Under each motor pod of a drone sits a lamp that shows the pilot which way the aircraft points. It needs a cover that light passes through, 12,000 a year.

Measure down from the ceiling of the pod's round well, which is 31.8 mm across and widens slightly downward. The well's rim slopes: it ends 1.4 below the ceiling on the outboard side and 9 on the hull side. Two pod bosses, 10.5 either side of the centre across the arm, end at 2.7. The lamp board, 0.8 thick and 26.5 long across the arm, lies against them, and the cover must hold it there. The bosses take 2 mm thread-forming screws, 6 mm long, driven from below.

Leads 7 mm wide in all enter from the hull side above the board. Their opening also leads up to the motor's well, which rain can enter. The lamp must be seen from below and from outboard. Showers, grit, -10 to 50 °C.

Clear polycarbonate passes the light and does not crack when grit strikes it, and a bowl with a 1.2 mm wall moulds in one piece.

The bowl is 31.4 mm across, 0.2 mm clear of the well all round, and 8.2 mm deep. On the outboard side it stands well below the sloping rim, so its flank shows as well as its underside.

Two 6.4 mm posts rise inside to the board's lower face at 3.5 mm. The same two screws pass through posts and board into the bosses, so they clamp the board and hold the lens together. Their heads sink into 4.2 mm wells and bear on webs 1.2 mm thick, which leaves 4 mm of screw for the boss.

A notch 9.6 mm wide in the hull-side edge lets the leads in without pinching them.

A 5 mm hole through the middle of the floor lets out the rain that comes down past the motor. In a closed bowl it would stand 3.4 mm deep, up to the notch's floor and only 0.4 mm under the board, where it wets the lamp.

The rim ends 0.3 mm below the well's ceiling, so the posts reach the board first. With a rim right up at the ceiling, a board 0.1 mm thin would let the rim land first, and the screws would bend the bowl before they clamp the board. As it is, such a board still leaves the rim 0.2 mm clear.

The part in CadQuery (millimetres):

```python
"""Lamp lens. z points up and x outboard; the ceiling of the pod's well is at z = -5.5."""

import math
import cadquery as cq

DRAFT = 1
CLEAR = 2.3
POD_BORE = 32
POD_UNDER = -5.5
LAMP_SCREWS = [(0, -10.5), (0, 10.5)]
LAMP_Z = -8.2
LAMP_T = 0.8
LENS_UNDER, LENS_WALL = -14, 1.2
LENS_RIM = POD_UNDER - 0.3  # clear of the ceiling, so that the posts land on the board first
DRAIN_D = 5


def tan(degrees):
    return math.tan(math.radians(degrees))


def rounded(before, here, after, radius):
    """Start, middle and end of the arc that rounds a corner."""
    corner = cq.Vector(*here)
    a, b = ((cq.Vector(*p) - corner).normalized() for p in (before, after))
    half = a.getAngle(b) / 2
    run = radius / math.tan(half)
    middle = corner + (a + b).normalized() * (radius / math.sin(half) - radius)
    return [(p.x, p.y) for p in (corner + a * run, middle, corner + b * run)]


def pegs(d, z0, z1):
    """Round pegs at the lamp screws: d across at z0, widening down to z1."""
    length = z0 - z1
    cone = cq.Solid.makeCone(
        d / 2, d / 2 + length * tan(DRAFT), length, cq.Vector(0, 0, z0), cq.Vector(0, 0, -1)
    )
    return cq.Workplane("XY").pushPoints(LAMP_SCREWS).eachpoint(lambda loc: cone.moved(loc))


def lens_bowl(depth=0.0):
    r = POD_BORE / 2 - 0.3 - depth
    rim = (r, LENS_RIM)
    shoulder = (r - 0.15, -10 + depth / 2)
    foot = (10.5 - depth / 3, LENS_UNDER + depth)
    centre = (0, LENS_UNDER + depth)
    start1, middle1, end1 = rounded(rim, shoulder, foot, 4 - depth)
    start2, middle2, end2 = rounded(shoulder, foot, centre, 3 - depth)
    return (
        cq.Workplane("XZ")
        .moveTo(0, LENS_RIM)
        .lineTo(*rim)
        .lineTo(*start1)
        .threePointArc(middle1, end1)
        .lineTo(*start2)
        .threePointArc(middle2, end2)
        .lineTo(*centre)
        .close()
        .revolve(360, (0, 0), (0, 1))
    )


LENS_SEAT = LAMP_Z - LAMP_T

posts = lens_bowl(LENS_WALL / 2).intersect(pegs(6.4, LENS_SEAT, LENS_UNDER))

screw_holes = (
    cq.Workplane("XY", origin=(0, 0, LENS_UNDER))
    .pushPoints(LAMP_SCREWS)
    .circle(CLEAR / 2)
    .extrude(LENS_SEAT - LENS_UNDER)
)

# for the wires
notch_depth = POD_UNDER + 9.4
notch_inset = notch_depth * tan(3)
wire_notch = (
    cq.Workplane("XY", origin=(-14, 0, POD_UNDER))
    .rect(6, 9.6)
    .workplane(offset=-notch_depth)
    .rect(6 - 2 * notch_inset, 9.6 - 2 * notch_inset)
    .loft(ruled=True)
)

# lets out rain that gets past the motor
drain = cq.Workplane("XY", origin=(0, 0, LENS_UNDER - 1)).circle(DRAIN_D / 2).extrude(4)

result = (
    lens_bowl()
    .cut(lens_bowl(LENS_WALL))
    .union(posts)
    .cut(pegs(4.2, LENS_SEAT - LENS_WALL, LENS_UNDER - 1))
    .cut(screw_holes)
    .cut(wire_notch)
    .cut(drain)
)
```
